A bench-top shaker has an opening in the rear of its plastic housing, 60 mm wide and reaching 34 mm above the steel base plate, and this part closes it from inside and holds the power switch. From the opening's middle and the base's top, the 24 V socket's axis lies 21 mm to one side and 14.1 mm up and takes a plug with a 9 mm body, while the rocker switch (body 18.9 x 12.7 mm, upright, bezel 21 x 15 mm, snaps widest 2.9 mm behind the bezel) sits 16 mm to the other side and 19 mm up, and is pressed with 3 N. The housing's wall is 2.9 mm behind the socket's mouth, the circuit board that carries the socket lies 6 mm above the base and ends 11 mm from the middle on the socket's side, the outside is wiped with 70% ethanol, and 1,500 are made a year.

One bend does the whole job: an upright face closes the opening, and a 20 mm foot screws to the base. Laser-cut DC01 steel needs no tool at 1,500 a year, and black paint protects it from wiping.

The sheet is 1.5 mm thick. It fits between the socket's mouth and the housing wall, and the switch's snaps can spread behind it, which they could not do behind 3 mm. The switch's 3 N is no load for a face this wide.

The face is 72 x 38 mm, so it overlaps the opening by 6 mm at each side and 4 mm at the top. The switch has a 13 x 19.2 mm cut-out, which its bezel covers. An 11 mm hole passes the plug's body with 1 mm all round. Both openings start more than 5 mm above the bend, so bending does not distort them.

The foot lies partly under the circuit board. Its two screw holes are off centre, beyond the board's edge, where a screwdriver reaches them.

The part in OpenSCAD (millimetres):

```openscad
// Rear panel.

$fn = 96;

PORT_X = 41;
PCB = 1.6;
BASE_Z = 10;
BASE_T = 6;
FLOOR = BASE_Z + BASE_T;
REAR_Y = 117.5;
REAR_T = 1.5;
REAR_W = 72;
REAR_H = 38;
REAR_FOOT = 20;
REAR_R = 2;
REAR_SCREWS = [[36, 104], [70, 104]];
SWITCH_AT = [57, 35];
SWITCH_CUT = [13, 19.2];
SOCKET_X = 20;
SOCKET_HOLE = 11;
SOCKET_AXIS = 6.5;
BOARD_GAP = 6;
BOARD_TOP = FLOOR + BOARD_GAP + PCB;
eps = 0.01;

module rounded_square(size, r) {
    offset(r = r) offset(delta = -r) square(size);
}

// Sheet of thickness t, bent square at a radius of t; the outer faces lie on the axes.
module angle_section(t, foot, high) {
    intersection() {
        difference() {
            rounded_square(100, 2 * t);
            translate([t, t]) rounded_square(100, t);
        }
        square([foot, high]);
    }
}

// Flange outline standing on the x axis, its two far corners rounded.
module flange(w, h, r) {
    hull() {
        translate([-w / 2, -eps]) square([w, h - r + eps]);
        for (side = [-1, 1])
            translate([side * (w / 2 - r), h - r]) circle(r);
    }
}

difference() {
    intersection() {
        rotate([90, 0, -90])
            linear_extrude(REAR_W + 2 * eps, center = true)
                angle_section(REAR_T, REAR_FOOT, REAR_H);
        // upper corners of the wall
        translate([0, eps, 0]) rotate([90, 0, 0])
            linear_extrude(REAR_FOOT + 2 * eps)
                flange(REAR_W, REAR_H, REAR_R);
        // free corners of the foot
        translate([0, 0, -eps]) mirror([0, 1, 0])
            linear_extrude(REAR_H + 2 * eps)
                flange(REAR_W, REAR_FOOT, REAR_R);
    }

    // switch and socket
    translate([0, eps, 0]) rotate([90, 0, 0])
        linear_extrude(REAR_T + 2 * eps) {
            translate([SWITCH_AT[0] - PORT_X, SWITCH_AT[1] - FLOOR])
                square(SWITCH_CUT, center = true);
            translate([SOCKET_X - PORT_X, BOARD_TOP + SOCKET_AXIS - FLOOR])
                circle(SOCKET_HOLE / 2);
        }

    // screws through the foot
    for (p = REAR_SCREWS)
        translate([p[0] - PORT_X, p[1] - REAR_Y, -eps])
            cylinder(h = REAR_T + 2 * eps, r = 1.7);
}
```
